Please design the upright at each rear corner of the mower's guard rail: two a machine, 600 a year.

The datum is the centre of its foot, on the flat top of a 40 mm square frame tube that runs fore and aft. Its centre line rises 230 mm to meet that of a rail coming from the front, also 40 mm square with a 2 mm wall, which falls toward the rear at 17.2 degrees. Both joints are welded.

An electrical box stands alongside, with its wall 23 mm inboard of the post's centre line, and mustn't be touched. In a rollover the corner can take 1.5 kN from any side at the top. Rain and wet clippings reach every face.

The box wall sets the width: a 40 mm tube reaches 20 mm inboard and leaves 3 mm, while a 50 mm one would run into it. So I take 40 x 40 x 2 tube in S235, which also matches the rail's walls at the top weld.

With 1.5 kN pushing at the top and no help from the rail, the foot sees 1500 x 0.23 = 345 N m. Divided by 3470 mm³ that is 99 MPa, acceptable for a rare blow.

That holds only if the foot is welded on all four sides, and no torch reaches into the 3 mm gap. So the post must be welded to the frame tube before the box goes in, and its inboard beads ground flush, or they would use up the gap. With the inboard seam left out, about 1600 mm³ remains, and a sideways push gives 216 MPa, too close to the steel's yield of 235 MPa.

The foot is cut square to stand on the frame tube. The top turns through 72.8 degrees into the rail, so it is mitred at half of that, 36.4 degrees, and both cut faces match. Two saw cuts finish the piece. Against rain and clippings it is painted once it is welded in, and its inboard face must get its paint before the box closes the gap.

CAD program (FreeCAD, mm):

```python
"""Rail post, lying along +x with y to the machine's rear. The origin is at its top, where the centre lines meet; the foot's centre, the brief's datum, is at x = 230."""

import math
import FreeCAD as App
import Part
from FreeCAD import Vector

TUBE, TUBE_WALL, TUBE_R = 40, 2, 4
CROSS_AT = [(210, 313), (440, 300), (316, 160)]  # x and z of the frame's cross tubes; only the second one's height is used here
TAIL_X, TAIL_Z = 587, CROSS_AT[1][1]  # the post's x, and the centre height of the frame tube under it
RAIL_Z = 632
REAR_KNEE_X, POST_TOP = 322, 550
BOX_FLOOR = TAIL_Z + TUBE / 2


def tan(degrees):
    return math.tan(math.radians(degrees))


def rounded_bar(start, end, size, radius):
    """Square bar along x, with its long edges rounded."""
    bar = Part.makeBox(end - start, size, size, Vector(start, -size / 2, -size / 2))
    return bar.makeFillet(radius, [e for e in bar.Edges if e.BoundBox.XLength > (end - start) / 2])


def sawn_tube(length, mitre):
    """Square tube along x; its start has a mitre, its end is square."""
    tube = rounded_bar(-TUBE, length, TUBE, TUBE_R).cut(
        rounded_bar(-2 * TUBE, length + TUBE, TUBE - 2 * TUBE_WALL, TUBE_R - TUBE_WALL))
    waste = Part.Face(Part.makePolygon([
        Vector(-3 * TUBE, -TUBE, -TUBE),
        Vector(-TUBE * tan(mitre), -TUBE, -TUBE),
        Vector(TUBE * tan(mitre), TUBE, -TUBE),
        Vector(-3 * TUBE, TUBE, -TUBE),
        Vector(-3 * TUBE, -TUBE, -TUBE),
    ])).extrude(Vector(0, 0, 2 * TUBE))
    return tube.cut(waste)


# The mitre halves the angle between the rear slope and the post
slope = math.degrees(math.atan2(RAIL_Z - POST_TOP, TAIL_X - REAR_KNEE_X))
mitre = -round((90 - slope) / 2, 1)

result = sawn_tube(POST_TOP - BOX_FLOOR, mitre)
Part.show(result)
```
